The rod carries an actuator's thrust from the piston to a fork on top. Measure from the piston's upper face.

Below zero, the piston has an M22 × 1.5 thread, 15 mm long. The rod slides in a 25 mm dry bush and a wiper; with the piston at its lowest, the wiper's top is at 191 mm. A ball screw of 16 mm, with a 16.7 mm guide on its tip, reaches up inside the rod. An 11 mm high M22 × 1.5 jam nut has its lower face at 255 mm. The fork sits on it at 266 mm and is tapped M22 × 1.5, 16.5 mm deep. The fork must turn half a turn either way for setting.

Thrust is 6,780 N, push or pull. Fully out, the leg is 841 mm between its pivots. The fitter needs a grip for a spanner. 300 a year, indoors.

The ball screw needs room inside, so this is a tube: C45, bored 17 mm for the tip's guide, turned, ground to 24.94 mm and then chromed 0.015 mm thick, which makes it 24.97 mm, an f7 fit for the bush.

Both ends carry M22 × 1.5. The lower end is 15 mm long behind a shoulder that seats on the piston. Its 3 mm relief, 19.8 mm across, is the weakest section: 6,780 / 81 = 84 MPa.

The upper shoulder is at 251 mm, and a 30 mm threaded end stands above it: 4 mm free for setting, 11 mm for the jam nut and 15 mm in the fork. Half a turn shifts the fork by 0.75 mm, which its threaded depth allows.

As a column the length of the whole leg, the tube alone buckles at π² × 210,000 × 14,890 / 841² = 43.6 kN, over six times the thrust.

Two flats, 22 mm apart and 12 mm long, take the spanner. They start at 235 mm, so they stay 44 mm above the wiper.

The part in OpenSCAD (millimetres):

```openscad
// Rod.

$fn = 96;

SHORTEST_LEG = 681;
LEAD_IN = 0.5;
ROD_FORK_L = 50;
BARREL_AT = 256;
HOUSING_SPIGOT = 39;
BUFFER_T = 10;
PISTON_L = 60;
BUSH_ID = 25;
ROD_D = BUSH_ID - 0.06;  // f7 once it is chromed
ROD_ID = 17;
ROD_M = 22;
ROD_STUB = 15;
ROD_RELIEF_D = 19.8;
ROD_RELIEF_W = 3;
JAM_H = 11;
JAM_FREE = 4;
ROD_NOSE = JAM_FREE + JAM_H + ROD_STUB;
ROD_FLATS = 22;
ROD_FLATS_L = 12;
ROD_FLATS_AT = 10;  // from the upper shoulder
PISTON_LOW = BARREL_AT + HOUSING_SPIGOT + BUFFER_T;
ROD_L = SHORTEST_LEG - ROD_FORK_L - JAM_H - JAM_FREE - PISTON_LOW - PISTON_L;

// Half a section through the z axis, from diameters and heights.
module section(points) {
    polygon([for (p = points) [p[0] / 2, p[1]]]);
}

module rod() {
    top = ROD_L + ROD_NOSE;
    difference() {
        rotate_extrude()
            section([
                [ROD_ID, -ROD_STUB],
                [ROD_M - 4 * LEAD_IN, -ROD_STUB],
                [ROD_M, -ROD_STUB + 2 * LEAD_IN],
                [ROD_M, -ROD_RELIEF_W],
                [ROD_RELIEF_D, -ROD_RELIEF_W],
                [ROD_RELIEF_D, 0],
                [ROD_D - 2 * LEAD_IN, 0],
                [ROD_D, LEAD_IN],
                [ROD_D, ROD_L - LEAD_IN],
                [ROD_D - 2 * LEAD_IN, ROD_L],
                [ROD_M, ROD_L],
                [ROD_M, top - 2 * LEAD_IN],
                [ROD_M - 4 * LEAD_IN, top],
                [ROD_ID, top]
            ]);
        for (side = [-1, 1])
            translate([0, side * (ROD_FLATS + ROD_D) / 2, ROD_L - ROD_FLATS_AT])
                cube([ROD_D, ROD_D, ROD_FLATS_L], center = true);
    }
}

rod();
```
